- Stands between a machine tool's levelling bolt and the workshop's concrete floor, and spreads the load.
- Datum: the floor and the bolt's axis.
- An M24 bolt comes down from above. Its flat end stands 20 mm above the floor at the nominal height, and it turns on the pad while the machine is levelled.
- The underside of the machine's base is 40 mm above the floor. Its nearest edge is 46 mm from the bolt's axis, and the pad should not show beyond it.
- The machine weighs 24 kN with coolant and work, on six pads. During levelling one pad may carry 12 kN.
- Coolant and oil on the floor; the floor may be slightly uneven.
- 1,800 a year.

The concrete sets the diameter. A 90 mm foot, with its lower edge chamfered 1 mm, spreads 12 kN to 2 N/mm². At 45 mm radius it stays just inside the base's edge.

Square on the pad, the bolt's end presses with about 38 N/mm², which C45 takes without hardening. The pad is turned from a sawn slug in two chuckings and blackened.

A recess 24.5 mm wide and 5 mm deep keeps the bolt centred. Its floor is 20 mm up, where the bolt ends. The half millimetre of clearance lets the pad tilt by a few degrees on an uneven floor. The bolt's flat end then bears on its edge. At 12 kN the steel yields there until some 12 mm² carry the load, a dent of about 0.03 mm at 1° of tilt, so the level must be checked again once the machine has settled. The load stands up to 10 mm off centre, and presses on the concrete with nearly 4 N/mm² at one side, which it takes. The outside is straight for 12 mm and then tapers to 45 mm at the top, 25 mm up. This leaves 15 mm under the base for lowering it.

CAD program (build123d, mm):

```python
"""Levelling pad."""

from functools import cache
from build123d import *

RIGHT = (1, 0, 0)
BACK = (0, 1, 0)
UP = (0, 0, 1)
ADD = Mode.ADD
PAD_SEAT = 20
WAYS = {"x": RIGHT, "y": BACK, "z": UP}


def outline(points):
    """A polygon; a third number rounds that corner."""
    with BuildSketch() as sketch:
        Polygon(*[p[:2] for p in points], align=None)
        for p in points:
            if len(p) > 2 and p[2]:
                fillet(sketch.vertices().sort_by_distance((*p[:2], 0))[0], p[2])
    return sketch.sketch


def revolved(axis, profile, mode=ADD, ease=0):
    """A profile of (place along the axis, diameter, corner radius), revolved about the axis; ease chamfers its square outer corners."""
    with BuildSketch() as half:
        add(outline([(p[0], p[1] / 2, *p[2:]) for p in profile]))
        points = [Vector(p[0], p[1] / 2) for p in profile] * bool(ease)
        for k, corner in enumerate(points):
            a, b = points[k - 1] - corner, points[(k + 1) % len(points)] - corner
            if corner.Y and len(profile[k]) == 2 and abs(a.dot(b)) < 1e-6 and min(a.length, b.length) > 0.7 and half.face().is_inside(corner + (a.normalized() + b.normalized()) / 10):
                chamfer(half.vertices().sort_by_distance(corner)[0], min(ease, round(min(a.length, b.length) / 2.5, 1)))
    revolve({"x": Plane.XY, "y": Plane.YZ, "z": Plane.ZX}[axis] * half.sketch, Axis((0, 0, 0), WAYS[axis]), mode=mode)


@cache
def make_levelling_pad():
    with BuildPart() as part:
        revolved("z", [(0, 0), (0, 90), (12, 90), (PAD_SEAT + 5, 45), (PAD_SEAT + 5, 24.5), (PAD_SEAT, 24.5), (PAD_SEAT, 0)])
        chamfer(part.faces().sort_by(Axis.Z)[0].edges(), 1)
    return part.part


result = make_levelling_pad()
```
